This block carries a square-shank lathe tool on a quick change post. Screw and stud depths are from its front face, sideways positions from mid-length.
- Back: upright BXA dovetail, 60° flanks, 35.8 mm mouth, 45.5 mm across the floor between flanks produced, 10.6 mm deep. Some posts push a piston on the floor's middle.
- Front: shanks 6.35 to 16 mm square, out of either end.
- Above the shank: four M8 × 1.25 screws, 6.1 mm deep, 19 and 38 mm either side. Each presses down with up to 8,700 N.
- On top: an M10 × 1 stud, 10.4 mm deep, at mid-length, entering 10 mm and tightening in the thread's run-out.
- Cutting: 1,500 N down and 600 N towards the post, 25 mm beyond one end; no yielding at 1.5 times.
- 50,000 changes, coolant, bare hands.
- At most 100 mm long, 50 mm high, 0.68 kg.
- 8,000 a year.

The tight place is the web between tool slot and dovetail. A slot 12.7 mm deep in a block 30 mm thick leaves 6.55 mm there. The inner screws load it to about 590 MPa in bending and pull, so I use 42CrMo4, hardened to 35 to 45 HRC.

The block is milled from flat bar, then hardened, ground and blackened. Slot and dovetail run through both ends for the cutters. The slot is 17.5 mm high, 1.5 mm over the largest shank, with R0.5 roots.

Grooves 1.2 mm wide under the flanks give the grinding wheel's edge room. A track 32 mm wide along the floor takes the piston; it is narrower than the mouth, so it can be ground through it.

The stud hole is 13 mm deep in a 14.95 mm lip and tapped 11.5 mm, so the stud stays clear of its thin floor. Outer edges are chamfered 1 mm. Grinding the front leaves the slot's two long front edges sharp, and plain they could cut the bare hands that change the holder. So both have a 0.4 mm chamfer, like the slot's ends, finished after the front is ground.

CAD program (CadQuery, mm):

```python
"""Body."""

from math import radians, tan
import cadquery as cq

LENGTH, THICK, HEIGHT = 88.9, 30, 44.45
CHAMFER = 1
SLOT_FLOOR, SLOT_HEIGHT, SLOT_DEPTH = 12, 17.5, 12.7  # for square shanks of 1/4 to 5/8 inch
SLOT_ROOF = SLOT_FLOOR + SLOT_HEIGHT
SLOT_RADIUS, SLOT_CHAMFER = 0.5, 0.4
DOVE_WIDTH, DOVE_DEPTH, DOVE_ANGLE = 45.5, 10.6, 60  # BXA holder dovetail, at its floor
DOVE_MOUTH = 35.8
RELIEF_SPAN, RELIEF_WIDTH = DOVE_WIDTH + 1, 1.2  # the wheel's run-out under each flank
TRACK_WIDTH, TRACK_DEPTH = 32, 0.15  # ground along the floor, where a post's piston bears
DOVE_FLOOR = THICK - DOVE_DEPTH  # behind the front face, as are the next three
DOVE_LIP = DOVE_FLOOR + (DOVE_WIDTH - DOVE_MOUTH) / 2 * tan(radians(DOVE_ANGLE))
SCREW_SETBACK, STUD_SETBACK = 6.1, 10.4
INNER_SPAN, OUTER_SPAN = 38, 76
SCREW_YS = (-OUTER_SPAN / 2, -INNER_SPAN / 2, INNER_SPAN / 2, OUTER_SPAN / 2)
COUNTERSINK = 0.3  # a side, on top of the body
STUD_HOLE_DEPTH, STUD_TAP_DEPTH = 13, 11.5  # blind, with a flat floor
SCREW_D = 8
STUD_D = 10
STUD_PITCH = 1
STUD_CORE = STUD_D - STUD_PITCH

side = [(0, LENGTH / 2), (-THICK, LENGTH / 2), (-THICK, DOVE_MOUTH / 2),
        (-DOVE_LIP, DOVE_MOUTH / 2), (-DOVE_FLOOR, DOVE_WIDTH / 2)]
plan = side + [(x, -y) for x, y in reversed(side)]

# Block with the dovetail, chamfered round top and bottom
block = cq.Workplane("XY").polyline(plan).close().extrude(HEIGHT)
body = block.faces("|Z").edges().chamfer(CHAMFER)

# Upright chamfers at the corners and the dovetail's lips
trimmed = block.edges("|Z and (<X or >X)").chamfer(CHAMFER)
body = body.intersect(trimmed)

# Relief grooves in the dovetail's corners, and the track in its floor
relief = (
    cq.Workplane("XY")
    .center(-DOVE_FLOOR - RELIEF_WIDTH / 2, 0)
    .rect(RELIEF_WIDTH, RELIEF_SPAN)
    .extrude(HEIGHT)
)
track = (
    cq.Workplane("XY")
    .center(-DOVE_FLOOR, 0)
    .rect(2 * TRACK_DEPTH, TRACK_WIDTH)
    .extrude(HEIGHT)
)
body = body.cut(relief).cut(track)

# Tool slot, chamfered at both ends and along its front edges
slot = (
    cq.Workplane("XZ")
    .center(0, SLOT_FLOOR + SLOT_HEIGHT / 2)
    .rect(2 * SLOT_DEPTH, SLOT_HEIGHT)
    .extrude(LENGTH / 2, both=True)
    .edges("|Y")
    .fillet(SLOT_RADIUS)
)
rim = cq.selectors.BoxSelector(
    (-THICK / 2, -LENGTH, SLOT_FLOOR - 1), (1, LENGTH, SLOT_ROOF + 1)
)
body = body.cut(slot).faces("<Y or >Y or >X").edges(rim).chamfer(SLOT_CHAMFER)

# Tapped holes
result = (
    body.copyWorkplane(cq.Workplane("XY", origin=(0, 0, HEIGHT)))
    .pushPoints([(-SCREW_SETBACK, y) for y in SCREW_YS])
    .cskHole(SCREW_D, SCREW_D + 2 * COUNTERSINK, 90, HEIGHT - SLOT_ROOF)
    .pushPoints([(-STUD_SETBACK, 0)])
    .cskHole(STUD_D, STUD_D + 2 * COUNTERSINK, 90, STUD_TAP_DEPTH)
    .pushPoints([(-STUD_SETBACK, 0)])
    .hole(STUD_CORE, STUD_HOLE_DEPTH)
)
```
